In a vacuum gripper this plate closes two 10 mm piston bores, stops the pistons and passes air at up to 6 bar to the valves on its front. From the point midway between the bores, y up, the bores lie at x = ±12.5, supply channels at x = ±3 and a vacuum channel at y = 11; the body offers M3 threads at (±22.5, -3.5) and (±12.5, 10.5) and 2 mm dowels at (±22, 2). The valves' exhaust leaves through a 2.5 mm breather hole in the body's face at (21, 10.5), which must stay open, and the cover's 7 mm lugs at (±25, 15) reach to 0.1 mm from that face. Two pilot valves, 10 mm wide, reach from x = 0.3 to 26.5 on the right and, turned by 180 degrees, on the left; the right one has ports at x = 3 (supply), 5.8 (exhaust) and 8.6 (output) and M1.6 screws at (2.4, 3.5) and (9.2, -3.5). A vacuum switch, 10 mm wide and reaching from x = -5.4 to 24.6 over the vacuum channel, has M1.6 screws at (-3.4, 14.5) and (3.4, 7.5); 300 a year.

The pistons stop against this plate, so it must lie hard on the body, with its seals sunk in grooves. Those are 0.75 mm deep for 1 mm O-rings, a squeeze of 25 percent. Inside a bore's groove 137 mm² x 0.6 MPa = 82 N push outward. The lower two of the four M3 screws take three quarters of both bores' 164 N, or 62 N each.

I choose aluminium because the small valves hang on M1.6 threads only 4 mm deep. It is milled from flat bar in two set-ups, as both faces seal, and then tumbled.

Valves and switch lie over three of the screws. The heads are therefore sunk 3.1 mm, which the 7 mm thickness allows. The air passes through 1.2 mm holes. The exhaust ports have no hole: a groove 1 mm deep leads each one out from under its valve. The dowel holes are blind, so the dowels can't work their way out. The upper corners are cut off at an angle, as they would run into the cover's lugs, and the right one would also shut the breather hole. The cut edge clears that hole by 0.8 mm.

The model, in CadQuery:

```python
"""Valve plate."""

from math import radians, tan
import cadquery as cq

M3_CLEAR = 3.4
M3_CBORE = 6
FACE_GROOVE_DEPTH = 0.75
DRILL_POINT = tan(radians(31))  # length of a 118 degree point for each mm of radius
AXIS_Z, VALVE_X = 33, 12.5
FEED_X, PILOT_PITCH, PILOT_HOLE_D = 3, 2.8, 1.2  # a pilot's three ports: supply, exhaust, output
VENT_X, SIGNAL_X = FEED_X + PILOT_PITCH, FEED_X + 2 * PILOT_PITCH
SENSE_Z = 44
VALVE_PLATE_T, VALVE_PLATE_R = 7, 2
VALVE_PLATE = [(-26.5, -7.5), (26.5, -7.5), (26.5, 1), (13, 16.5), (-13, 16.5), (-26.5, 1)]
VALVE_PLATE_SCREWS = [(-22.5, -3.5), (22.5, -3.5), (VALVE_X, 10.5), (-VALVE_X, 10.5)]
VALVE_PLATE_CBORE = 3.1
BORE_GROOVE_D = 11.7
GROOVE_W = 1.5
CHANNEL_RECESS_D = 4.1
VENT_DEPTH = 1  # a groove leads each pilot's exhaust out from under it
DOWELS = [(-22, 2), (22, 2)]
DOWEL_L = 8
DOWEL_SLIP = 2.1
DOWEL_DEPTH = DOWEL_L / 2 + 0.3  # both holes are blind, so that the dowel can't leave
PILOT_W = 10
FLANGE_SCREWS = [(-3.4, 3.5), (3.4, -3.5)]
PILOT_SCREWS = [(VENT_X + x, y) for x, y in FLANGE_SCREWS]
PILOT_SCREW_D, PILOT_CORE, PILOT_TAP, PILOT_DRILL = 1.6, 1.25, 4, 4.6
UP = 1
DOWN = -1


def both(x, y):
    return [(-x, y), (x, y)]


def drill(way, d, depth):
    """The shape of a blind hole with a drill's point, from the origin up or down."""
    return (
        cq.Workplane("XZ")
        .lineTo(d / 2, 0)
        .lineTo(d / 2, way * depth)
        .lineTo(0, way * (depth + d / 2 * DRILL_POINT))
        .close()
        .revolve(360, (0, 0, 0), (0, 1, 0))
        .val()
    )


PILOT_SCREW_HOLES = [(s * x, s * y) for s in (-1, 1) for x, y in PILOT_SCREWS]
SENSE = (0, SENSE_Z - AXIS_Z)
SWITCH_SCREW_HOLES = [(SENSE[0] + x, SENSE[1] + y) for x, y in FLANGE_SCREWS]
CHANNELS = both(FEED_X, 0) + [SENSE]  # the fine holes that cross from the body into the valve plate

plate = cq.Workplane("XY").polyline(VALVE_PLATE).close().extrude(VALVE_PLATE_T).edges("|Z").fillet(VALVE_PLATE_R)

# Front: screws, ports, tapped holes (core hole, and thread at its major diameter) and vents
pilot_core = drill(DOWN, PILOT_CORE, PILOT_DRILL)
plate = (
    plate.faces(">Z")
    .workplane()
    .pushPoints(VALVE_PLATE_SCREWS)
    .cboreHole(M3_CLEAR, M3_CBORE, VALVE_PLATE_CBORE)
    .pushPoints(CHANNELS + both(SIGNAL_X, 0))
    .hole(PILOT_HOLE_D)
    .pushPoints(PILOT_SCREW_HOLES + SWITCH_SCREW_HOLES)
    .cutEach(lambda loc: pilot_core.moved(loc), True)
    .pushPoints(PILOT_SCREW_HOLES + SWITCH_SCREW_HOLES)
    .circle(PILOT_SCREW_D / 2)
    .cutBlind(-PILOT_TAP)
    .pushPoints(both(VENT_X, -PILOT_W / 2))
    .slot2D(PILOT_W + GROOVE_W, GROOVE_W, 90)
    .cutBlind(-VENT_DEPTH)
)

# Back: room for the O-rings round the pistons' bores and the fine channels
dowel_hole = drill(UP, DOWEL_SLIP, DOWEL_DEPTH)
plate = (
    plate.copyWorkplane(cq.Workplane("XY"))
    .pushPoints(both(VALVE_X, 0))
    .circle((BORE_GROOVE_D + GROOVE_W) / 2)
    .circle((BORE_GROOVE_D - GROOVE_W) / 2)
    .cutBlind(FACE_GROOVE_DEPTH)
    .pushPoints(CHANNELS)
    .circle(CHANNEL_RECESS_D / 2)
    .cutBlind(FACE_GROOVE_DEPTH)
    .pushPoints(DOWELS)
    .cutEach(lambda loc: dowel_hole.moved(loc), True)
)

result = plate
```
